Right-hand door of a pair, on the switchgear cabinet of a cutting machine. Datum: cabinet centre line, floor, cabinet front face.

- Opening in the 2 mm front: to 901.8 right of centre, from 240.2 to 658.8 high.
- The left door ends 1.8 left of centre. Its lip reaches 16 right of centre, 25 behind the face, and this door shuts over it.
- Pivot pins of 6, above and below, 885 right and 14 back, entering the opening by 10, with 1.6 washers. Swing 100°.
- Bought latch: spindle at 70 right, 474 high; it needs an opening 24 wide from 76 below the spindle to 12 above.
- Cooling air passes a filter with two windows of 304 x 80, centred 250 and 690 right, 343 high.
- A stay plate sits on the door's lower edge, 244 high.

Workshop dust; 300 a year.

A flat 2 mm sheet this wide would rattle, so I make the door a shallow pan with flanges on all four sides. It is DC01, laser-cut, bent and powder-coated.

The pan is 898 x 414, which leaves 1.8 to the opening at the bottom and 2.8 at the top; at the hinge side it is 2.8 too, with the wider opening that I ask for below. A gap of 1.8 at the top would be too tight for a washer at both ends: they would leave 0.4 in all, the coats on door and cabinet take up to 0.3 of it, and two bends don't hold the height to the last 0.1. With 2.8 they leave 1.4 before coating and 1.1 after. I ask the left door's designer for the same upper edge, 656 high, so that the pair lines up. The pan's flanges are 24 deep and stop 1 short of the left door's lip. The upper and lower ones have 6.3 holes for the pivot pins, and the lower one's inner face lies at 244 for the stay plate. The bend at the hinge edge is rounded to 4 outside and swings inward clear of the cabinet's front. The door's face needs more room: at 100° it would come within 0.1 of an opening's edge at 901.8, and the coats and the pin's play of 0.15 use that up, so it would strike just short of its full swing. I therefore ask the designer of the cabinet's front to move that edge out by 1, to 902.8 right of centre, which leaves 1.1.

For the air there are two fields of 18 slots, 96 x 4 each. Each field is 304 wide, like the filter's window behind it, and the narrow slots keep fingers out. The latch gets its 24 x 88 opening.

The model, in CadQuery, shows the door alone:

```python
"""Right door."""

import cadquery as cq


def inset(span, by):
    return (span[0] + by, span[1] - by)


SHEET = 2  # covers; free cut edges on the outside are brushed or tumbled 0.2 to 0.5, and drawn square
DOOR_X, DOOR_Z, DOOR_DEEP, DOOR_GAP = 900, (242, 656), 24, 1.8  # the gap above is 1 wider, for the washers
DOOR_PIVOT, PIVOT_D = (885, 14), 6
VENT_X, VENT_Z, VENT_SLOT, VENT_PITCH = (250, 690), 343, (96, 4), (104, 16)
LATCH = (70, 474)  # x and z of the spindle


def block(x, y, z, bends, radius):
    """Box over the three spans, with its front edges along the bends rounded."""
    return (
        cq.Workplane("XY", origin=(x[0], y[0], z[0]))
        .box(x[1] - x[0], y[1] - y[0], z[1] - z[0], centered=False)
        .edges(f"{bends} and <Y")
        .fillet(radius)
    )


width = (DOOR_GAP, DOOR_X)
outside, inside = (0, DOOR_DEEP), (SHEET, DOOR_DEEP)

# Bent sheet. Bends have an inner radius of SHEET.
side_z = inset(DOOR_Z, 5)
sides = block(width, outside, side_z, "|Z", 2 * SHEET).cut(
    block(inset(width, SHEET), inside, side_z, "|Z", SHEET)
)
cap_x = inset(width, 5)
caps = block(cap_x, outside, DOOR_Z, "|X", 2 * SHEET).cut(
    block(cap_x, inside, inset(DOOR_Z, SHEET), "|X", SHEET)
)
leaf = sides.union(caps)

pivot = (
    cq.Workplane("XY", origin=(*DOOR_PIVOT, DOOR_Z[0]))
    .circle((PIVOT_D + 0.3) / 2)
    .extrude(DOOR_Z[1] - DOOR_Z[0])
)
leaf = leaf.cut(pivot)

for x in VENT_X:
    vents = (
        cq.Workplane("XZ", origin=(x, 0, VENT_Z))
        .rarray(*VENT_PITCH, 3, 6)
        .slot2D(*VENT_SLOT)
        .extrude(-SHEET)
    )
    leaf = leaf.cut(vents)

latch = (
    cq.Workplane("XZ", origin=(LATCH[0], 0, LATCH[1] - 32))
    .rect(24, 88)
    .extrude(-SHEET)
)
leaf = leaf.cut(latch)

result = leaf
```
